Motor pinion for a toy quadcopter's rotor drive, 800,000 a year.

It sits on the knurled end of a steel motor shaft of 0.8 mm and drives an acetal wheel: 27 teeth, module 0.3, 20° pressure angle, profile shift −0.3, 5.4 mm between centres. Reduction is 3:1, with 0.06 mm of backlash shared by both gears.

Measured from the lower edge of the wheel's teeth, those teeth are 2 mm wide, and the motor shaft is free from 1.3 below to 2.6 above. The wheel can float axially by 0.2 mm.

The motor gives 0.8 mN m continuously and 1.5 at most, at 36,000 rpm loaded and 55,000 free. The gears run greaseless under a cover, indoors or in dry weather. The pinion must hold on the shaft without a key or a screw.

The reduction and centre distance leave nine teeth. So few would be thin at the root, so the profile is shifted outward by 0.3 module, which matches the wheel's −0.3 and keeps the centres at 5.4 mm.

The tooth load is small: 1.5 mN m at a pitch radius of 1.35 mm is 1.1 N. Moulded nylon carries that and runs dry against acetal.

The pinion is 3 mm long and covers the wheel's teeth by 0.5 mm on each side, so the wheel's float never shortens the contact. The bore is 0.775 mm, a 0.025 mm press on the shaft. About 0.68 mm of plastic remains between bore and tooth root.

Teeth and bore are formed in one mould insert to keep them concentric. The plastic enters all round the end face, inside the root circle, so no tooth carries a gate.

CAD program (build123d, mm):

```python
"""Pinion. Its lower end is at z = 0, 0.5 mm below the lower edge of the wheel's teeth."""

from math import acos, cos, degrees, pi, radians, sin, tan
from build123d import *

LIGHT_PRESS = 0.025
MOTOR_SHAFT_D = 0.8
MODULE = 0.3
PINION_TEETH = 9
SHIFT = 0.3
BACKLASH = 0.06
PINION_H = 3


def polar(r, angle, about=(0, 0)):
    return about[0] + r * cos(radians(angle)), about[1] + r * sin(radians(angle))


def gear_outline(teeth, shift):
    """Involute teeth of 20 degrees, one on +x."""
    pitch = MODULE * teeth / 2
    base, tip, root = pitch * cos(radians(20)), pitch + MODULE * (1 + shift), pitch - MODULE * (1.25 - shift)
    involute = lambda r: tan(acos(min(base / r, 1))) - acos(min(base / r, 1))
    thick = MODULE * (pi / 2 + 2 * shift * tan(radians(20))) - BACKLASH / 2
    half = lambda r: degrees(thick / (2 * pitch) + involute(pitch) - involute(r))
    start = max(base, root)
    radii = [start + (tip - start) * (k / 4) ** 1.5 for k in range(5)]
    edges = []
    for k in range(teeth):
        turn, step = 360 * k / teeth, 360 / teeth
        up, down = [polar(r, turn - half(r)) for r in radii], [polar(r, turn + half(r)) for r in reversed(radii)]
        feet = polar(root, turn - half(start)), polar(root, turn + half(start)), polar(root, turn + step - half(start))
        edges += [Edge.make_spline([Vector(p) for p in up]), Edge.make_line(up[-1], down[0]), Edge.make_spline([Vector(p) for p in down]), Edge.make_line(feet[1], feet[2])]
        if root < base:
            edges += [Edge.make_line(feet[0], up[0]), Edge.make_line(down[-1], feet[1])]
    return Face(Wire(edges))


with BuildPart() as pinion:
    extrude(gear_outline(PINION_TEETH, SHIFT), amount=PINION_H, dir=(0, 0, 1))
    Hole((MOTOR_SHAFT_D - LIGHT_PRESS) / 2)

result = pinion.part
```
